Background: the header of an ice cream kiosk carries a five-letter word, which should stand out from the board as a raised, playful ground, one bump per letter.

Requirements:
- It sits on the flat front of an acrylic board, with no fixings visible.
- Taking the word's middle as zero, a figure on the left begins at -170 mm and the next word's ground on the right at +178 mm.
- There is 100 mm of free height above and below the word's centre line.
- It should stand as proud as the 20 mm sign bodies beside it.
- Indoors, wiped with mild cleaner, no load but its own weight.
- 200 a year, with no money for a mould.

The plaque is a flat shape with a lively edge, which suits laser-cut acrylic. It is the board's own material, so it can be cemented on from behind with nothing showing, and both grow alike with heat.

Five rounded rectangles, each 68 x 76 mm with 20 mm corners, stand at a pitch of 58 mm and merge into one outline 300 mm long. Neighbours overlap by 10 mm. Their corners leave notches about 7 mm deep between the letters, enough to read as five bumps while the piece stays in one.

The length leaves 20 mm to the figure on the left and 28 mm to the next word's ground. The sheet is 20 mm thick, level with the sign bodies, and needs no second operation.

The part in CadQuery (millimetres):

```python
"""Long plaque."""

import cadquery as cq

SIGN_BODY = 20
PLAQUES = ((-88, 300, 5), (165, 146, 3))
PLAQUE_HIGH = 76


def make_plaque(length, lobes):
    """The raised ground of a word."""
    lobe = (
        cq.Workplane("XY")
        .box(length / lobes + 8, PLAQUE_HIGH, SIGN_BODY, centered=(True, True, False))
        .edges("|Z")
        .fillet(20)
        .val()
    )
    return (
        cq.Workplane("XY")
        .rarray(length / lobes - 2, 1, lobes, 1)
        .eachpoint(lambda loc: lobe.moved(loc))
        .combine()
    )


result = make_plaque(*PLAQUES[0][1:])
```
